Where a swivelling arm support passes through the deck of a table device, spilled drinks must run off outside. The deck is the datum. It has a collar 3 high round its opening, 56.8 across at the foot. A rotating hub, 50 across, ends 4.5 above the deck, with four M4 threads evenly spaced on a 41 circle. A flat plate is screwed to it through whatever closes this joint, and the plate's underside lies 6 above the deck. Nothing that turns may touch deck or collar, because a force sensor carries the hub. The swing is 60° each way. Disinfectant is wiped over it daily, and 300 are needed each year.

Only 1.5 mm is left between hub and plate, and this joint also carries the arm's load. A plastic disc would creep under the screws, so I choose aluminium, clamped between the two.

The disc is closed in the middle, which shuts the hub. Its rim is 64 outside and 60 inside and hangs 3 mm down over the collar. That gives 1.5 mm of overlap in height, with about 1.7 of air to the collar's side, and 1.5 above both collar and deck. Water dripping off the rim lands outside the collar.

Four 4.5 mm holes on the 41 circle pass the plate's screws, so the cap needs no fixing of its own. It is round and shallow, so it is turned from bar and parted off, faced in soft jaws, then drilled in a jig. Black anodising stands up to wiping.

The part in CadQuery (millimetres):

```python
"""Splash cap. Clamped between hub and plate; it shuts the hub and hangs over the deck's collar without touching it.

z = 0 is the hub's top, 4.5 above the deck. DECK_Z and CARRIER_Z, the plate's underside, are heights above the table.
"""

import cadquery as cq

DECK_Z = 87
CARRIER_Z = 93
HUB_BOLTS = 41
SPLASH_D, SPLASH_BORE, SPLASH_T, SPLASH_GAP = 64, 60, 1.5, 1.5

CLEARANCE = {3: 3.4, 4: 4.5, 5: 5.5, 6: 6.6, 8: 9}
SPLASH_H = CARRIER_Z - DECK_Z - SPLASH_GAP

cap = (
    cq.Workplane("XY", origin=(0, 0, SPLASH_T - SPLASH_H))
    .circle(SPLASH_D / 2)
    .extrude(SPLASH_H)
    .faces(">Z")
    .edges()
    .chamfer(0.5)
    .faces("<Z")
    .workplane()
    .hole(SPLASH_BORE, SPLASH_H - SPLASH_T)
    .faces(">Z")
    .workplane()
    .polarArray(HUB_BOLTS / 2, 45, 360, 4)
    .hole(CLEARANCE[4])
)

result = cap
```
